Each of the three joints in a camera gimbal is a small direct motor. This is its fixed half; 45,000 a year.

Everything is measured from the face that lies on the gimbal's link, z = 0. Three M1.6 screws come through the link on a 19.8 mm circle and reach in 2.3 mm. An angle sensor board, 15.94 mm across, lies at z = 0.6 to 1.2. The shaft's head, 7.1 mm across, ends at z = 3 and bears on the inner ring of the first of two MR106 bearings (6 x 10 x 2.5 mm). The second must end at z = 10.8, where a spring washer presses on it.

The wound stator has an 11.84 mm bore and stands at z = 5 to 8, with windings that reach 0.7 mm further at both ends; its leads go to the sensor board 7.2 mm from the axis. The rotating bell is 25 mm across, comes down to z = 4.4 and leaves 12.6 mm round the axis inside.

Worst load: a tilting moment of 0.2 N m in a hard landing.

Smooth pictures need two bearings in exact line, so I turn the base from 6061 bar and cut both seats in one chucking. At this size a casting would need the same cuts.

The seats are 9.99 mm for 10 mm bearings, a light press. A 9 mm bore between them leaves a 0.5 mm shoulder for each outer ring. The bearings' middles are 5.3 mm apart, so the landing loads each with 0.2 / 0.0053 = 38 N.

Outside, the tube is 11.8 mm and takes the stator with a film of glue. A step at z = 5 sets its height. The tube's wall over the bearings is 0.9 mm, all that stator and bearing leave.

The flange is 25 mm across and 4 mm thick, in line with the bell and 0.4 mm below it; so narrow a gap stops large drops, but it is no seal: fine spray gets in and water creeps into it. Windings and sensor board therefore need a coat of varnish. A recess of 16 x 3 mm houses sensor board and shaft head. The three threads sit in the rim outside it, and a 1.5 mm hole passes the leads. Anodising protects the surface, but both seats must be plugged in the bath: a film of 0.01 mm grows outward by half its thickness and would narrow them to 9.98 mm, which doubles the press and can pinch such thin bearings.

The part in CadQuery (millimetres):

```python
"""Gimbal motor base."""

import cadquery as cq

JOINT_D = 25
JOINT_FLANGE = 4
JOINT_RECESS = (16, 3)
JOINT_TUBE = 11.8
JOINT_TOP = 10.8
JOINT_BEARING = (6, 10, 2.5)
JOINT_SEAT = JOINT_BEARING[1] - 0.01
BASE_CIRCLE = 9.9
LEADS_AT = -7.2

LOW_SEAT = JOINT_RECESS[1] + JOINT_BEARING[2]
HIGH_SEAT = JOINT_TOP - JOINT_BEARING[2]
JOINT_BASE = [(JOINT_RECESS[0] / 2, 0), (JOINT_D / 2 - 0.3, 0), (JOINT_D / 2, 0.3), (JOINT_D / 2, JOINT_FLANGE), (6.3, JOINT_FLANGE), (6.3, 5), (JOINT_TUBE / 2, 5), (JOINT_TUBE / 2, JOINT_TOP - 0.2), (JOINT_TUBE / 2 - 0.2, JOINT_TOP),
              (JOINT_SEAT / 2, JOINT_TOP), (JOINT_SEAT / 2, HIGH_SEAT), (4.5, HIGH_SEAT), (4.5, LOW_SEAT), (JOINT_SEAT / 2, LOW_SEAT), (JOINT_SEAT / 2, JOINT_RECESS[1]), (JOINT_RECESS[0] / 2, JOINT_RECESS[1])]  # seats of two MR106 bearings

base = cq.Workplane("XZ").polyline(JOINT_BASE).close().revolve(360, (0, 0, 0), (0, 1, 0))

# Three M1.6 threads and the hole for the winding's leads.
base = (
    base.copyWorkplane(cq.Workplane("XY", origin=(0, 0, JOINT_FLANGE)))
    .polarArray(BASE_CIRCLE, 0, 360, 3)
    .hole(1.6, 4.4)
    .pushPoints([(LEADS_AT, 0)])
    .hole(1.5, 2)
)

result = base
```
